- 200,000 a year: the lower case of a slide-out battery for a pocket drone, and part of the drone's belly.
- Datum: floor under the drone's centre; x to the tail, z up, mm. The belly's skin is at z 8.
- Holds a pouch cell, 25 x 16 x 6, hung from a lid with its underside at z 10.1. The cell may swell by 0.6. A protection board, 4.5 long and 3.6 thick, lies ahead of it.
- The ABS lid is joined permanently, at z 14.2 along the front and sides and z 16.35 at the rear.
- A power socket, 5 x 2.8, passes through the front at x -10.8, y 5.6, z 13.9.
- The drone has a bar, 4 wide, with its front face at x -9.8 and its top at z 9.8. The case must catch on it and let go at about 3 N of finger pressure.
- The case fills an opening in the belly. The opening's front edge is at x -5.2 at z 8 and leans rearward by 4 degrees as it rises; a notch 10.4 wide runs on to x -8.4 for the catch. Ahead of the edge the drone's floor has its top at z 9. Over the case's sides the drone begins at z 15, and behind x 21 at z 17.5.
- The module pulls out rearward by hand. The cell warms in use.

ABS suits both the sprung catch and an ultrasonic weld to an ABS lid, so the tray carries triangular energy directors 0.3 mm high where the lid lands.

The catch is a tongue in the floor between two slits, 11.2 mm long and 10 mm wide. Its hook drops 0.6 mm in front of the bar. The tongue is 1.1 mm thick at its root and thins forward, so it never rises over its root when pressed. That leaves room for a swollen cell, whose underside comes down to z 9.5 over a floor at z 9.1. Seven cross ribs give the finger a hold.

The 3 N sets the tongue's thickness. Taken as a plain ABS cantilever (2300 MPa), a tongue 0.3 mm thicker along its whole length, 1.4 mm at the root, needs nearly 4 N at its very front edge, and about 7 N pressed 3 mm behind that, to lift the hook by 0.6 mm. Stiffness goes with the cube of the thickness. A quarter of the way along from the root this tongue has 0.95 mm where the thicker one has 1.25 mm, so the 7 N comes down to 7 x (0.95 / 1.25)³, about 3 N, and the force at the very edge to about 1.6 N. The sum leaves out the cross ribs and the give of the floor at the root, so the release force still needs a test.

Four ribs a side guide the cell with 0.3 to 0.4 mm of clearance; at its front end the side walls leave 0.2 mm. The front closes round the protection board, with a sill under the socket. Five grip ribs on each flank help the pull, and 28 vents of 1.1 mm let heat out.

The part in build123d (millimetres):

```python
"""Battery tray."""

import functools
import math
from build123d import *

WALL = 1.0
BELLY, SEAM = 8, 21.6
BELLY_RADIUS = 0.6
FUSELAGE = [(-35, 7.6, 8.7, 17.2, 6.9, 19.2, 20.0),
            (-28, 8.9, 10.2, 19.7, 8.2, 23.9, 24.6),
            (-21, 10.0, 11.4, 21.3, 9.2, 26.9, 27.8),
            (-14, 10.6, 12.0, 21.6, 9.9, 28.8, 29.7),
            (-7, 10.9, 12.3, 21.6, 10.3, 29.9, 30.8),
            (0, 10.9, 12.3, 21.6, 10.4, 30.3, 31.2),
            (7, 10.8, 12.3, 21.6, 10.3, 30.0, 30.9),
            (14, 10.6, 12.1, 21.6, 10.0, 28.9, 29.8),
            (21, 10.2, 11.6, 21.6, 9.6, 26.8, 27.6),
            (28, 9.5, 10.8, 21.2, 9.0, 23.9, 24.6),
            (35, 8.6, 9.8, 18.8, 8.3, 20.6, 21.1)]
PACK_FRONT, PACK_REAR, PACK_SEAM, PACK_SLANT = -5.2, 21.8, 14.8, 4
PACK_STEP = 21
PACK_WALL, PACK_RIB, PACK_GAP = 1.0, 1.2, 0.2
LEAD_IN = 0.7
LID_LOW = 16.35
LID_T = 1.0
LID_FRONT = -10.8
SKIRT_Y, SKIRT_T, SKIRT_LOW = 9.3, 1.1, 14.2
SNOUT_LOW, TUNNEL_TOP = 9.2, 11.3                                    # the closed front of the module, which lies inside the body
DIRECTOR_W, DIRECTOR_H = 0.35, 0.3                                   # energy directors of the lid's ultrasonic weld
PACK_RIBS_X = (-3.7, 3, 9.5, 16)
LID_REAR = PACK_REAR + (LID_LOW - BELLY) * math.tan(math.radians(PACK_SLANT))
LATCH_W, LATCH_ROOT, LATCH_PAD, LATCH_SLIT = 10, 3, -8.2, 0.8
LATCH_T, LATCH_DROP, LATCH_LIFT = 1.1, 0.35, 4.1                     # the tongue's top falls by its angle of lift, so it never rises over its root
LATCH_RIBS, LATCH_RIB_PITCH, LATCH_RIB_H = 7, 1.4, 0.7
ARROW = (2.4, 1.1)               # half lengths of the two short ribs that point the way out
HOOK_W, HOOK_L, HOOK_DEEP = 4, 1.7, 0.6
CATCH_X, CATCH_TOP = -9.8, 9.8
HOOK_TOP = CATCH_TOP + 0.1 + PACK_WALL
VENT_D, VENT_PITCH, VENT_X, VENTS = 1.1, 2.55, 12.2, (7, 4)
GRIP_X, GRIP_PITCH, GRIPS, GRIP_R = 12, 1.4, 5, 0.4
CELL_L = 25
CELL_W = 16
CELL_REAR = 20.8
CELL_GAP = 0.3
CELL_BOARD, CELL_BOARD_T = 4.5, 3.6                                  # the tab end with the protection board
TAPE_T = 0.25
PLUG_Y = 5.6
PLUG_Z = 13.9
PLUG_W = 5
PLUG_H = 2.8
PLUG_FLANGE_T = 0.8
PLUG_PLAY = 0.05
ON_FLOOR = (Align.CENTER, Align.CENTER, Align.MIN)


def block(x0, x1, y0, y1, z0, z1):
    return Solid.make_box(abs(x1 - x0), abs(y1 - y0), abs(z1 - z0), Plane((min(x0, x1), min(y0, y1), min(z0, z1))))


def side_prism(points, half_width, y=0.0):
    """An outline of (x, z) points, run across the aircraft."""
    with BuildPart() as prism:
        with BuildSketch(Plane.XZ.offset(-y)):
            Polygon(*points, align=None)
        extrude(amount=half_width, both=True)
    return prism.part


def plan_prism(half, z0, z1, taper=0.0):
    """An outline that is symmetric about the long axis, given by its right half from front to rear, raised from z0 to z1."""
    with BuildPart() as prism:
        with BuildSketch(Plane.XY.offset(z0)):
            Polygon(*[(x, -y) for x, y in half], *half[::-1], align=None)
        extrude(amount=z1 - z0, taper=taper)
    return prism.part


def both_sides(shape):
    return [shape, shape.mirror(Plane.XZ)]


def pack_x(z):
    """The slanted seam ahead of the battery."""
    return PACK_FRONT + (z - BELLY) * math.tan(math.radians(PACK_SLANT))


def flank_y(x, z):
    """Half width of the lower skin."""
    a, b = next((a, b) for a, b in zip(FUSELAGE, FUSELAGE[1:]) if x <= b[0])
    belly, wide, seam = (u + (v - u) * (x - a[0]) / (b[0] - a[0]) for u, v in zip(a[1:4], b[1:4]))
    return belly + (wide - belly) * (z - BELLY) / (seam - BELLY)


@functools.cache
def hull(inset=0.0):
    """The lower skin: a flat belly between leaning sides, carried on past the seam and the end faces."""
    sections = []
    for x, belly, wide, seam, *_ in FUSELAGE:
        lean = (wide - belly) / (seam - BELLY)
        low, high = BELLY + inset, SEAM + 2 + inset
        y0, y1 = belly + lean * inset - inset, belly + lean * (high - BELLY) - inset
        with BuildSketch(Plane.YZ.offset(x)) as section:
            Polygon((-y0, low), (y0, low), (y1, high), (-y1, high), align=None)
            fillet(section.vertices().group_by(Axis.Y)[0], BELLY_RADIUS - inset / 4)
        sections.append(section.sketch.face().outer_wire())
    return Solid.make_loft(sections)


def tray_ends(inset=0.0):
    """Between the tray's front seam and its rear wall."""
    lean = math.tan(math.radians(PACK_SLANT))
    front = PACK_GAP - 2 * inset
    return side_prism([(pack_x(0) + front, 0), (PACK_REAR - BELLY * lean - inset, 0), (PACK_REAR + (20 - BELLY) * lean - inset, 20), (pack_x(20) + front, 20)], 15)


def snout_plan(inset, rear):
    """The right half of the module's front, with its lead-in, from the front wall back to that x."""
    corner = LEAD_IN - inset / 2
    return [(LID_FRONT + inset, SKIRT_Y - inset - corner), (LID_FRONT + inset + corner, SKIRT_Y - inset), (rear, SKIRT_Y - inset)]


def plug_window(z0, z1):
    half = PLUG_W / 2 + PLUG_PLAY
    return block(LID_FRONT - 1, LID_FRONT + SKIRT_T + PLUG_FLANGE_T + 0.2, PLUG_Y - half, PLUG_Y + half, z0, z1)


def snout():
    """Floor, sides and front wall round the protection board. The latch fills the floor's middle, and the socket lies on a sill."""
    cell_front, floor = CELL_REAR - CELL_L - 0.1, SNOUT_LOW + SKIRT_T
    lane, hook_lane = LATCH_W / 2 + LATCH_SLIT, HOOK_W / 2 + LATCH_SLIT
    with BuildPart() as part:
        add(plan_prism(snout_plan(0, PACK_RIBS_X[0]), SNOUT_LOW, SKIRT_LOW, 0.5))
        add(block(pack_x(SNOUT_LOW) + PACK_GAP, PACK_RIBS_X[0], -SKIRT_Y, SKIRT_Y, BELLY + PACK_WALL, SNOUT_LOW))
        add(plan_prism(snout_plan(SKIRT_T, 0), floor, SKIRT_LOW, -0.5), mode=Mode.SUBTRACT)
        add(block(cell_front, 0, SKIRT_T - SKIRT_Y, SKIRT_Y - SKIRT_T, BELLY, floor), mode=Mode.SUBTRACT)
        # two ribs under the protection board
        add(both_sides(block(cell_front - CELL_BOARD + 0.5, cell_front - 0.5, lane, lane + SKIRT_T, floor, LID_LOW - TAPE_T - CELL_BOARD_T - 0.1)))
        add(block(LID_FRONT - 1, 0, -lane, lane, BELLY, TUNNEL_TOP), mode=Mode.SUBTRACT)
        add(block(LID_FRONT - 1, LID_FRONT + 2, -hook_lane, hook_lane, BELLY, SKIRT_LOW), mode=Mode.SUBTRACT)
        add(block(LID_FRONT - 1, LID_FRONT + 2, 0, PLUG_Y, PLUG_Z - PLUG_H / 2 - PLUG_PLAY, SKIRT_LOW), mode=Mode.SUBTRACT)
        add(plug_window(PLUG_Z - PLUG_H / 2 - PLUG_PLAY, SKIRT_LOW), mode=Mode.SUBTRACT)
    return part.part


def latch_under(x):
    """The ribbed pad stands further from the belly toward its front."""
    start = LATCH_PAD + LATCH_RIBS * LATCH_RIB_PITCH
    return BELLY - LATCH_DROP * max(0, (start - x) / (start - LATCH_PAD))


def latch():
    """A tapered tongue with a ribbed pad and a hook at its front."""
    root, over, start = BELLY + LATCH_T, CATCH_TOP + 0.1, LATCH_PAD + LATCH_RIBS * LATCH_RIB_PITCH
    front = root - (LATCH_ROOT - LATCH_PAD) * math.tan(math.radians(LATCH_LIFT))
    flap = [(LATCH_PAD - 0.8, over), (LATCH_PAD, BELLY + WALL), (LATCH_PAD, front), (LATCH_PAD + 1.5, front), (LATCH_PAD + 0.2, HOOK_TOP)]
    with BuildPart() as tongue:
        add(side_prism([(LATCH_PAD, latch_under(LATCH_PAD)), (start, BELLY), (LATCH_ROOT, BELLY), (LATCH_ROOT, root), (LATCH_PAD, front)], LATCH_W / 2))
        add(side_prism([*flap, (LATCH_PAD - 0.8, HOOK_TOP)], LATCH_W / 2))
        add(side_prism([(LATCH_PAD - 0.8, over), (LATCH_PAD - 0.8, HOOK_TOP), (CATCH_X - HOOK_L, HOOK_TOP), (CATCH_X - HOOK_L, over), (CATCH_X - 0.5, CATCH_TOP - HOOK_DEEP),
                        (CATCH_X - 0.1, CATCH_TOP - HOOK_DEEP), (CATCH_X - 0.1, over)], HOOK_W / 2))
        for k in range(LATCH_RIBS):
            x, high = LATCH_PAD + 0.5 + k * LATCH_RIB_PITCH, LATCH_RIB_H * (1 - k / (2 * LATCH_RIBS))
            add(side_prism([(x - 0.5, BELLY), (x - 0.35, BELLY - high), (x + 0.35, BELLY - high), (x + 0.5, BELLY)], LATCH_W / 2))
    return tongue.part


def director(a, b, z):
    """A ridge from a to b that melts into the lid as the horn brings that down on its seat."""
    way = Vector(*b) - Vector(*a)
    with BuildPart() as ridge:
        with BuildSketch(Plane((*a, z), x_dir=Vector(0, 0, 1).cross(way), z_dir=way)):
            Polygon((-DIRECTOR_W / 2, 0), (DIRECTOR_W / 2, 0), (0, DIRECTOR_H), align=None)
        extrude(amount=way.length)
    return ridge.part


def directors():
    """On the rear wall, the snout's walls and every rib."""
    y, front, rear = SKIRT_Y - SKIRT_T / 2, LID_FRONT + SKIRT_T / 2, LID_REAR - PACK_WALL / 2
    sides = [director((LID_FRONT + 1, y), (PACK_RIBS_X[0] + 0.5, y), SKIRT_LOW), *[director((x - 0.5, y), (x + 0.5, y), SKIRT_LOW) for x in PACK_RIBS_X[1:]]]
    return [director((rear, -y), (rear, y), LID_LOW), director((front, 0.5 - y), (front, -HOOK_W / 2 - LATCH_SLIT - 0.2), SKIRT_LOW),
            *[ridge for side in sides for ridge in both_sides(side)]]


@functools.cache
def make_battery_tray():
    floor = BELLY + PACK_WALL
    with BuildPart() as room:
        add(hull(PACK_WALL))
        add(tray_ends(PACK_WALL), mode=Mode.INTERSECT)
    with BuildPart() as tray:
        add(hull())
        add(tray_ends(), mode=Mode.INTERSECT)
        # finger grips
        for x in (GRIP_X + k * GRIP_PITCH for k in range(GRIPS)):
            foot, head = (Vector(x, flank_y(x, z) - 0.15, z) for z in (BELLY + 1.2, PACK_SEAM + 0.5))
            add(both_sides(Solid.make_cylinder(GRIP_R, (head - foot).length, Plane(foot, z_dir=head - foot))))
        # the rear wall rises past the sides, and takes the lid's end between its corners
        add([block(-10, PACK_STEP + PACK_GAP, -15, 15, PACK_SEAM, 30), block(0, 30, -SKIRT_Y - 0.1, SKIRT_Y + 0.1, LID_LOW, 30),
             block(0, 30, -15, 15, LID_LOW + LID_T, 30)], mode=Mode.SUBTRACT)
        add(room.part, mode=Mode.SUBTRACT)
        # ribs that guide the cell in and carry the lid
        for x in PACK_RIBS_X:
            for z, flare in ((floor, 0.1), (PACK_SEAM, 0.0)):
                with BuildSketch(Plane.XY.offset(z)):
                    inner, outer = CELL_W / 2 + CELL_GAP + 0.1 - flare, flank_y(x, z) - PACK_WALL / 2
                    with Locations((x, inner)):
                        Rectangle(PACK_RIB + 2 * flare, outer - inner, align=(Align.CENTER, Align.MIN))
            rib = loft(ruled=True, mode=Mode.PRIVATE) - block(x - 1, x + 1, 0, SKIRT_Y + 0.1, SKIRT_LOW, PACK_SEAM)
            add(both_sides(rib))
        add(snout())
        add(directors())
        # the floor is as thick as the latch at its root
        root = BELLY + LATCH_T
        add(side_prism([(LATCH_ROOT - 2, floor), (LATCH_ROOT + 6, floor), (LATCH_ROOT + 3.5, root), (LATCH_ROOT - 1, root)], CELL_W / 2 + CELL_GAP + 0.2))
        # the latch lies between two slits
        with BuildSketch(Plane.XY.offset(root)):
            with Locations(*[((LATCH_PAD + LATCH_ROOT) / 2, side * (LATCH_W + LATCH_SLIT) / 2) for side in (1, -1)]):
                SlotOverall(LATCH_ROOT - LATCH_PAD, LATCH_SLIT)
        extrude(amount=-2, mode=Mode.SUBTRACT)
        add(block(LATCH_PAD, LATCH_ROOT, -LATCH_W / 2, LATCH_W / 2, BELLY, root), mode=Mode.SUBTRACT)
        add(latch())
        for k, half in enumerate(ARROW):
            x = LATCH_PAD + 0.5 + LATCH_RIBS * LATCH_RIB_PITCH + k
            add(side_prism([(x - 0.35, BELLY), (x - 0.2, BELLY - 0.2), (x + 0.2, BELLY - 0.2), (x + 0.35, BELLY)], half))
        with Locations((VENT_X, 0, BELLY - 0.3)):
            with GridLocations(VENT_PITCH, VENT_PITCH, *VENTS):
                Cylinder(VENT_D / 2, LATCH_T + 0.4, align=ON_FLOOR, mode=Mode.SUBTRACT)
    return tray.part


result = make_battery_tray()
```
